Each of three large arm joints has a 7 mm gap where one link turns against the next; at two of them coupling screws lie underneath. A flexible band closes what a split plastic ring leaves open, and holds that ring shut. We need 90 bands a year.

Measure along the joint's axis from the middle of the gap.
- The plastic ring's tail, Ø113.6, runs from −0.5 to 3.0. The ring's shoulder at −0.5 is Ø115.
- The turning housing is Ø116 and starts at 3.5. The band turns with the ring and must not rub on the housing.
- To reach the screws, a fitter slides the band off over the Ø116 housing by hand.

Its outside should lie within 0.5 mm of the housing's surface. Expect grease from inside, disinfectant outside.

An endless rubber ring has no joint that could open under wiping, and NBR withstands grease. Wiping with alcohol does it little harm, but chlorine and peroxide crack it in time: where those are used, the band must be looked over regularly and replaced at the first cracks. Being endless, a new band goes on only with the two links parted at that joint. The band is compression moulded in a plain two-part mould, which is reasonable for 90 a year.

The band is moulded at Ø110 inside and 1.4 mm thick. On the Ø113.6 tail it is stretched by 3.3%, or 3.6 mm on the diameter. A moulded rubber ring of this size varies by about ±1 mm, and even a band that comes out at Ø111 is stretched by 2.3% on the tail. At Ø112.8 inside, the stretch would be only 0.7%, or 0.8 mm on the diameter, so some bands would lie loose and let the split ring open. Going over the Ø116 housing stretches a Ø110 band by 5.5%, which is still easy by hand.

It is 3.6 ±0.2 mm wide. Against the ring's shoulder it ends at 3.1 mm, so 0.4 mm stays open to the turning housing, and 0.2 mm with the widest band. A band ordered at 3.8 mm would leave only 0.2 mm; a moulded width can vary by as much, and a wider band would rub. At 1.4 mm thick it stands about 0.2 mm above the housing's surface when fitted.

The model, in build123d, shows the band as moulded, before it is stretched:

```python
"""Large gap band."""

from types import SimpleNamespace
from build123d import *

GAP = 7
RING_WIDTH = 3
RING_TAIL = 0.8
BAND_THICK = 1.4
NECK_STEP = 2
NECK_WALL = 4
SPIGOT = 10
FIT = 0.015
BAND_GRIP = 1.8  # on the radius: stretch of the band on the ring's tail
LIP = 1.5
BOARD_THICK = 1.6
SHAFT_NOSE = 3
ENCODER_WIDTH = 4
TUBE_HUB = (3.5, 4)
RING_ROOM = 0.6
TUBE_BEARING_WIDTH = 5
CARRIER_LIP = 0.9


def module(**sizes):
    """The sizes of a joint module, with the heights of its stack. Z runs from the output to the cap, X through the side port."""
    j = SimpleNamespace(**sizes)
    j.neck = j.r - NECK_STEP
    j.spigot = j.neck - NECK_WALL
    j.mouth = -j.out + GAP / 2
    j.gear_face = -j.out + SPIGOT / 2
    j.gear_back = j.gear_face + j.gear_length
    j.outer_ring_face = j.gear_face + j.spline_length + 2
    j.web_face = j.gear_back + j.plate
    j.stack_start = j.web_face + 2 + j.winding
    j.stack_end = j.stack_start + j.stack
    j.wall_face = j.stack_end + j.winding + 2
    j.back = j.wall_face + j.bearing_width + LIP
    j.brake_top = j.back + j.brake_height
    j.motor_ring = j.brake_top + RING_ROOM
    j.shaft_end = j.motor_ring + ENCODER_WIDTH
    j.carrier_roof = j.shaft_end + RING_ROOM
    j.carrier_top = j.carrier_roof + CARRIER_LIP + TUBE_BEARING_WIDTH
    j.joint_ring = j.carrier_top + RING_ROOM
    j.hub_face = j.gear_face + 2 - SHAFT_NOSE
    j.tube_start = j.gear_face - SPIGOT - TUBE_HUB[1]
    j.board = j.back + j.board_post
    j.board_top = j.board + BOARD_THICK
    j.cap_seat = j.board_top + j.cap_post
    j.columns = [j.clock + 120 * k for k in range(3)]
    j.stations = [j.clock + a for a in (-60, 60, 180)]  # the brake's screws and the cap's tabs
    return j


LARGE = module(
    name="Large", r=58, out=65.85, port=70, blend=8, seam=36, top=101, crown=25, dish=31, column=48, clock=20,
    wall=4.5, web=10, sleeve=42.5, lug=10, couplers=20, spigot_play=FIT, board_post=35, cap_post=20,
    gear_r=55, gear_length=40, spline_r=42.5, spline_length=12, pitch_r=32, flex_flange=3.5, cam_length=14, seal=7,  # size 25 gear
    screw=4, gear_circle=51, gear_screws=12, gear_screw_length=40, out_circle=38.5, out_screws=16, out_screw_length=16, plate=4, cord=1.5,
    stator_r=38, stator_bore=23.5, stack=24, winding=4, rotor_bore=16, shaft_bore=8.5, shaft_thread=22, shaft_flats=20, tube_r=7.5, tube_bore=5.5,
    bearing="6805", bearing_bore=12.5, bearing_r=18.5, bearing_width=7, inner_ring_r=14.4, preload=180,
    tube_bearing="6802", tube_bearing_r=12, tube_ring_r=8.9, brake_r=29, brake_height=14, brake_circle=25, brake_screw=30,
    circlip=(22.9, 1.2, 3),  # DIN 471, 24: groove, thickness, width
    encoder_r=20, board_r=44, socket_at=30, socket_y=-1.75, window_at=30.5, wire=2.2, rated=108, peak=150)


def outline(points, plane=Plane.XZ, rounded=False):
    """A sketch through corners; a third figure is that corner's chamfer, or its radius."""
    with BuildSketch() as sketch:
        Polygon(*[p[:2] for p in points], align=None)
        for x, y, size in [p for p in points if len(p) > 2 and p[2]]:
            (fillet if rounded else chamfer)(sketch.vertices().sort_by_distance((x, y, 0))[0], size)
    return plane * sketch.sketch


def turn(points, at=Location(), mode=Mode.ADD, rounded=False):
    """Revolves a half section (radius, height) about the Z of at."""
    revolve(at * outline(points, rounded=rounded), Axis.Z.located(at), mode=mode)


def ring(inner, outer, z0, z1, edge=0.0, at=Location(), mode=Mode.ADD):
    turn([(inner, z0, edge if inner else 0), (outer, z0, edge), (outer, z1, edge), (inner, z1, edge if inner else 0)], at, mode)


j = LARGE

with BuildPart() as part:
    inside = j.neck + RING_TAIL - BAND_GRIP
    ring(inside, inside + BAND_THICK, -GAP / 2 + RING_WIDTH, GAP / 2 - 0.4)  # 0.4 open to the turning housing, 0.2 with the widest band

result = part.part
```
